On a robot's wrist joints a bare steel reducer flange with its screw heads shows in front of a white casting; we want it covered, and no gap that catches a finger. Measure from the fixed casting's front face, which is 90 mm across. On it sits the flange, 84 mm in diameter and 7 mm thick, with 3 mm screw heads on a 74 mm circle. In front of it the moving side begins, turning at up to 120° a second: on one joint a collar of 70 mm diameter between 20 and 23 mm, on the other a flange of 63 mm from 20 mm on, and round that flange, from 24 mm on, the plug's holder, a shell 90 mm across outside and 84 mm inside. The cover stays with the fixed side and must not touch any of these. It carries no load beyond a knock. Two per robot make 100 a year.

This is a thin cap with a lip, at 100 a year and without load, so it is printed in nylon, smoothed and painted white like the casting.

Outside it carries on the casting's 90 mm and ends level with the collar's front at 23 mm, 1 mm short of the plug's holder, its edge broken in two slopes. The 84.3 mm bore slips over the flange and centres on it, which leaves a wall of nearly 3 mm. That rim stands on the casting's face and is glued there; no screw would find room.

In front, a 2 mm lip closes in to 72 mm. It leaves 1 mm round the 70 mm collar and 4.5 mm round the 63 mm flange: enough not to rub, too little for a finger. Behind the lip the bore narrows in a cone, which stiffens it and still clears the screw heads.

CAD program (build123d, mm):

```python
"""Wrist sleeve. Hides a wrist reducer's flange and screws."""

from types import SimpleNamespace
from build123d import *

WEB_T = 8
BRAKE_EAR = 2
CAP_POST = 20
BOARD_T = 1.6
HUB_COLLAR = 3


def module(**sizes):
    j = SimpleNamespace(**sizes)
    j.input_z = j.out_z + 1 - j.length
    j.stator_z = j.input_z - 2 - j.stack
    j.end_turns = (j.coils - j.stack) / 2
    j.web_z = min(j.input_z - j.seat - j.in_m, j.stator_z - j.end_turns) - 1.5
    j.back_z = j.web_z - WEB_T
    j.board_z = j.back_z - BRAKE_EAR - j.post
    j.cap_z = j.board_z - BOARD_T - CAP_POST - 11
    j.hub_z = j.out_z + HUB_COLLAR
    return j


SMALL = module(
    name="Small", lengths=(12, 12, 20), stub_screw=12, frame=17, ratio=100, rated=24, lasting=39, peak=54, flange=84, flange_t=7, pcd=74, m=3, body=64, depth=28.5, out_z=20, length=56.5, bore=19, shaft=24,
    out_d=54, out_pcd=40, in_d=32, in_pcd=25.5, in_m=3, reducer_grams=(680, 200, 120),
    motor=60, stack=10, coils=19, gap_d=43, rotor_bore=33, rim=1.8, torque=0.5, motor_grams=(68, 72, 54), seat=16, brake=(0.6, 44, 13, 130), post=20,
    barrel=90, collar=90, rear_bore=80, end_z=-80, cap_r=20, stub_z=-38, stub=70, socket=60, stub_face=64, socket_deep=16, stub_m=4, hub_pocket=47)


def turned(outside, bore=()):
    """A body of revolution about z. Both outlines are lists of (diameter, z), from the top down."""
    inside = list(bore) or [(0, outside[0][1]), (0, outside[-1][1])]
    return Solid.revolve(Face(Wire.make_polygon([(d / 2, 0, z) for d, z in [*outside, *inside[::-1]]])), 360, Axis.Z)


j, bore = SMALL, SMALL.flange + 0.3
with BuildPart() as sleeve:
    add(turned([(j.barrel - 8, j.hub_z), (j.barrel - 2, j.hub_z - 2), (j.barrel, j.hub_z - 5), (j.barrel, 0)],
               [(j.stub + 2, j.hub_z), (j.stub + 2, j.hub_z - 2), (bore - 5, j.hub_z - 2), (bore, j.hub_z - 6), (bore, 0)]))

result = sleeve.part
```
